Design the housing of a plug-in battery that a user pushes up into a cleaning robot from below. Take the plate on which the cells stand as height 0, and the pack's centre as the other datum.

Three cells, each up to 18.6 mm across and 65.3 mm long, stand in a row 55.9 mm long. Their protection board reaches 70.6 mm. A contact pad of 20 × 8 mm, with one 4 mm corner cut off, ends at 72 mm and must meet sprung pins above it. The plate below, 68.6 × 23.4 mm, carries the latches and is to be joined for good.

The pack passes an opening of 60.8 × 23.6 mm at height 30 to 32; one corner of it has a radius of 8 mm, the others 4 mm. Above that is a well 61 × 23.8 mm. The pack must not go in backwards. Expect panels at 60 °C, dust and daily handling. We need 4,000 a year.

A deep cup, open at the bottom, keeps dust off the cells and leaves a single joint, at the plate. I mould it in ASA and weld the plate on ultrasonically, so there are no screws to take up room. The rim is drawn as welded: its mould must add a ridge about 0.3 mm high all round, which melts to make the joint.

At the rim it is 60.6 × 23.4 mm. The draft narrows it upward, which leaves about 0.35 mm on each side in the opening. It has the same one large corner, so a reversed pack won't enter. With 1.4 mm walls the inside is 57.8 × 20.6 mm at the rim. Half a degree of draft lets the tall core out and still leaves about 0.8 mm in all beside the cells at their upper ends. In height the play is 0.4 mm: the board's top lies at 70.6 mm, and the inside of the roof, which is only 1.0 mm thick, at 71.0 mm. A roof of 1.4 mm, like the walls, would leave no play, and a case moulded only 0.1 mm short would press on the board and hold the weld open.

The top is at 72 mm, flush with the contact pad, which shows through a window 0.2 mm larger all round. The window's cut corner keys the cell block in the case. A 1.5 mm radius round the top leads the pack into the opening.

The part in FreeCAD (millimetres):

```python
"""Battery case, as welded. Its rim, height 0 in the brief, is at Z = 14 here."""

import math
import FreeCAD as App
import Part
from FreeCAD import Vector

WALL = 2.0
RIB_DRAFT = 0.5
PACK_L = 60.6
PACK_W = 23.4
PACK_Z = 12
PACK_TOP = 86
PACK_ROOF = 1.0  # thinner than the walls, for 0.4 of play over the protection board
PACK_WALL = 1.4
PACK_RADII = (8, 4, 4, 4)  # counterclockwise from the corner at -x, -y


def lean(height, draft=RIB_DRAFT):
    return abs(height) * math.tan(math.radians(draft))


def outline(z, inset=0.0):
    """The pack's closed wire at height z, moved inward by inset."""
    x, y = PACK_L / 2 - inset, PACK_W / 2 - inset
    signs = [(-1, -1), (1, -1), (1, 1), (-1, 1)]
    stops = []
    for k, ((sx, sy), radius) in enumerate(zip(signs, PACK_RADII)):
        r = radius - inset
        centre = Vector(sx * (x - r), sy * (y - r), z)
        angles = [math.radians(180 + 90 * k + a) for a in (0, 45, 90)]
        stops.append([centre + Vector(r * math.cos(a), r * math.sin(a), 0) for a in angles])
    edges = []
    for stop, following in zip(stops, stops[1:] + stops[:1]):
        edges.append(Part.Arc(*stop).toShape())
        edges.append(Part.LineSegment(stop[-1], following[0]).toShape())
    return Part.Wire(edges)


def pad(start, end, inset=0.0):
    """A solid that has the pack's outline at start and narrows by the draft toward end."""
    return Part.makeLoft([outline(start, inset), outline(end, inset + lean(end - start))], True, True)


def softened(solid, radius):
    """The solid with the edges round its top rounded."""
    face = max(solid.Faces, key=lambda f: f.CenterOfMass.z)
    return solid.makeFillet(radius, face.Edges)


# the cells' contact pad: its cut corner keys them in their case
PAD_GAP = 0.2
PAD_KEY = PAD_GAP * math.tan(math.radians(22.5))  # the gap's shift along the sides at the cut corner
PAD_PLAN = [
    (-10 - PAD_GAP, -4 - PAD_GAP),
    (10 + PAD_GAP, -4 - PAD_GAP),
    (10 + PAD_GAP, 4 + PAD_GAP),
    (-6 - PAD_KEY, 4 + PAD_GAP),
    (-10 - PAD_GAP, PAD_KEY),
]

case = softened(pad(PACK_Z + WALL, PACK_TOP), 1.5)
case = case.cut(softened(pad(PACK_Z + WALL, PACK_TOP - PACK_ROOF, PACK_WALL), PACK_WALL / 2))

points = [Vector(x, y, PACK_TOP - 3) for x, y in PAD_PLAN]
window = Part.Face(Part.makePolygon(points + points[:1])).extrude(Vector(0, 0, 3))
case = case.cut(window)

result = case
Part.show(result)
```
